Damp exhaust must pass from a 60 mm impeller up into the hollow handle of a window cleaning robot without touching the electronics around it, and this part encloses it and holds the motor; 30,000 a year. On the fan's axis, with z from the glass, it stands on a cover at z 30.9 with a centring ring of 73.3 mm and screws at ±13/±40.5, encloses a diffuser about 73 mm across, whose vanes end at z 46.3 and whose raised hub of 31 mm ends at z 47, and carries a motor of 35 x 34 mm on z 48.2, with a 12 mm pilot, three M2.5 screws on 11 mm radius and a face that may near 100 °C. The shell's foam ring, 60 to 66.4 mm across and 2 mm thick, hangs under z 68.6. The motor's four leads of 1.4 mm have to come out below it, and eleven more such wires have to pass beside the part.

The motor's hot face sets the material: glass-filled polypropylene stays firm near 100 °C, where ABS would soften. It also withstands damp and glass cleaner.

A drum with a 1.5 mm wall surrounds impeller and diffuser. Its top is a 1.8 mm plate for the motor, with a recess 0.6 mm deep underneath that centres the diffuser's hub. Six curved slots, 9 mm wide on a 25 mm radius, let the air up just outside the motor, so it cools the can on its way.

Above the plate a 65 mm chimney rises to z 67.4 and presses into the foam ring. A notch 2 mm deep in its edge lets the motor's leads out under the foam. The four leads don't fill it: alone they would leave about 2 mm² open below the foam, and damp air would leak there toward the electronics. So the notch is filled round the leads with neutral-curing silicone, level with the chimney's edge, and this cures before the shell goes on. Silicone hardly bonds to polypropylene, but the foam presses it down into the notch. Upright ribs beside the chimney form clips about 1.3 mm wide that grip the wires' insulation and keep them in place; the chimney's wall keeps them out of the airflow. The clip for six wires is the tallest and widens most with its draft: with a rib as thin as the others it would be 1.42 mm wide at the uppermost wire, which would lie loose. Its rib is therefore 0.1 mm thicker on the side toward the chimney, which makes the clip 1.18 mm wide at the lowest wire and 1.32 mm at the uppermost. Everything draws along the axis, so the mould needs no slides.

The model, in FreeCAD:

```python
"""Fan housing."""

import FreeCAD as App
import Part
from FreeCAD import Vector
from math import atan2, degrees, hypot, radians, sin, tan

WALL, THIN, DRAFT = 1.9, 1.5, 0.7  # housing wall, inner wall, degrees
CLEAR_S = 2.5
BOSS_S = 4.4
FOAM, SQUEEZE = 2, 0.6  # foam sheet, and how far it is pressed under the cover; the chimney presses its ring by 0.8
WIRE_PITCH = 1.5
CLIP_W = 1.3
CLIP_T = 1.2
NECK_Z = 70.5
DUCT_TOP = 28
DECK_Z = DUCT_TOP + FOAM - SQUEEZE
DECK_TOP = DECK_Z + THIN
FAN_EARS = [(x, y) for x in (-13, 13) for y in (-40.5, 40.5)]
FAN_R, FAN_TOP, FAN_PLATE, OUTLET_R, OUTLET_W = 38.5, 48.2, 1.8, 25, 9
CHIMNEY_R = 32.5
CHIMNEY_TOP = NECK_Z - WALL - 0.6 * FOAM
LEAD_WAY = 18
LEAD_NOTCH = 2
HAT_R = 15.5
HAT_SINK = 0.6
FAN_BOSS = 12
FAN_SCREW_R = 11


def rib(x, y, root, tip, long, thick, draft=DRAFT):
    """A drafted bar along z, long x thick at its tip."""
    more = 2 * abs(tip - root) * tan(radians(draft))
    ends = []
    for z, m in ((root, more), (tip, 0)):
        a, b = (long + m) / 2, (thick + m) / 2
        ends.append(Part.makePolygon([Vector(x - a, y - b, z), Vector(x + a, y - b, z), Vector(x + a, y + b, z),
                                      Vector(x - a, y + b, z), Vector(x - a, y - b, z)]))
    return Part.makeLoft(ends, True, True)


def section(points):
    """A face in the XZ plane through (x, z) or (x, z, corner radius); the first corner is sharp."""
    corners = [Vector(p[0], 0, p[1]) for p in points]
    edges = []
    last = corners[0]
    for i in range(1, len(points)):
        corner = corners[i]
        if len(points[i]) > 2:
            radius = points[i][2]
            back = (corners[i - 1] - corner).normalize()
            ahead = (corners[(i + 1) % len(corners)] - corner).normalize()
            half = back.getAngle(ahead) / 2
            start = corner + back * (radius / tan(half))
            end = corner + ahead * (radius / tan(half))
            middle = corner + (back + ahead).normalize() * (radius / sin(half) - radius)
            edges.append(Part.LineSegment(last, start).toShape())
            edges.append(Part.Arc(start, middle, end).toShape())
            last = end
        else:
            edges.append(Part.LineSegment(last, corner).toShape())
            last = corner
    edges.append(Part.LineSegment(last, corners[0]).toShape())
    return Part.Face(Part.Wire(edges))


def turned(points):
    return section(points).revolve(Vector(0, 0, 0), Vector(0, 0, 1), 360)


def ear(x, y):
    """A round-ended screw ear that grows out of the drum's wall."""
    far, r = hypot(x, y), (BOSS_S + 2.6) / 2
    a, b = Vector(0.8 * far, -r, DECK_TOP), Vector(far, -r, DECK_TOP)
    c, d = Vector(far, r, DECK_TOP), Vector(0.8 * far, r, DECK_TOP)
    outline = Part.Wire([
        Part.LineSegment(a, b).toShape(),
        Part.Arc(b, Vector(far + r, 0, DECK_TOP), c).toShape(),
        Part.LineSegment(c, d).toShape(),
        Part.LineSegment(d, a).toShape(),
    ])
    body = Part.Face(outline).extrude(Vector(0, 0, THIN))
    body.rotate(Vector(0, 0, 0), Vector(0, 0, 1), degrees(atan2(y, x)))
    body = body.cut(Part.makeCylinder(FAN_R - THIN / 2, THIN + 2, Vector(0, 0, DECK_TOP - 1)))
    return body.cut(Part.makeCylinder(CLEAR_S / 2, THIN + 2, Vector(x, y, DECK_TOP - 1)))


def outlet(start, sweep, z, height):
    """A round-ended slot along an arc about the fan's axis."""
    def at(radius, angle, along=0):
        return App.Rotation(Vector(0, 0, 1), angle).multVec(Vector(radius, along, z))

    inner, outer = OUTLET_R - OUTLET_W / 2, OUTLET_R + OUTLET_W / 2
    middle, end = start + sweep / 2, start + sweep
    outline = Part.Wire([
        Part.Arc(at(outer, start), at(outer, middle), at(outer, end)).toShape(),
        Part.Arc(at(outer, end), at(OUTLET_R, end, OUTLET_W / 2), at(inner, end)).toShape(),
        Part.Arc(at(inner, end), at(inner, middle), at(inner, start)).toShape(),
        Part.Arc(at(inner, start), at(OUTLET_R, start, -OUTLET_W / 2), at(outer, start)).toShape(),
    ])
    return Part.Face(outline).extrude(Vector(0, 0, height))


def clip_lane(k):
    """How far from the fan's axis the wires lie in the first or the second clip beside the chimney."""
    return CHIMNEY_R + CLIP_W / 2 + k * (CLIP_W + CLIP_T)


def make_fan_housing():
    """The drum round impeller and diffuser, and the chimney that takes the damp exhaust up to the neck, past boards and battery."""
    under = FAN_TOP - FAN_PLATE
    housing = turned([(0, under + HAT_SINK), (HAT_R + 0.05, under + HAT_SINK), (HAT_R + 0.4, under), (FAN_R - THIN - 0.15, under, 0.5), (FAN_R - THIN, DECK_TOP), (FAN_R, DECK_TOP),
                      (FAN_R - 0.2, FAN_TOP, 0.6), (CHIMNEY_R, FAN_TOP), (CHIMNEY_R - 0.2, CHIMNEY_TOP), (CHIMNEY_R - 1.55, CHIMNEY_TOP), (CHIMNEY_R - 1.75, FAN_TOP), (0, FAN_TOP)])
    housing = housing.multiFuse([ear(x, y) for x, y in FAN_EARS]).removeSplitter()
    # Clips for two wires of a drive motor, six of the power switch and socket, and three of the battery; grip thickens the tallest rib toward the chimney, against the draft
    for side, lane, wires, grip in ((1, 0, 2, 0), (-1, 0, 6, 0.1), (-1, 1, 3, 0)):
        housing = housing.fuse(rib(0, side * (clip_lane(lane) + (CLIP_W + CLIP_T - grip) / 2), FAN_TOP - 0.5, FAN_TOP + 1.5 + wires * WIRE_PITCH, 6, CLIP_T - 0.1 + grip, draft=0.5))
    housing = housing.removeSplitter()
    notch = rib(CHIMNEY_R, 0, CHIMNEY_TOP + 1, CHIMNEY_TOP - LEAD_NOTCH, 6, 4 * WIRE_PITCH + 0.2, draft=3)
    notch.rotate(Vector(0, 0, 0), Vector(0, 0, 1), LEAD_WAY)
    housing = housing.cut(notch)  # the motor's leads leave under the gasket, with silicone round them
    bottom, height = under - 1, FAN_PLATE + 2
    holes = [Part.makeCylinder(FAN_BOSS / 2 + 0.05, height, Vector(0, 0, bottom))]
    for k in range(3):
        screw = Part.makeCylinder(1.4, height, Vector(FAN_SCREW_R, 0, bottom))
        holes.append(screw.rotated(Vector(0, 0, 0), Vector(0, 0, 1), 120 * k))
    for k in range(6):  # the air leaves along the motor, and cools it
        holes.append(outlet(60 * k + 16, 28, bottom, height))
    for hole in holes:
        housing = housing.cut(hole)
    return housing.removeSplitter()


result = make_fan_housing()
Part.show(result)
```
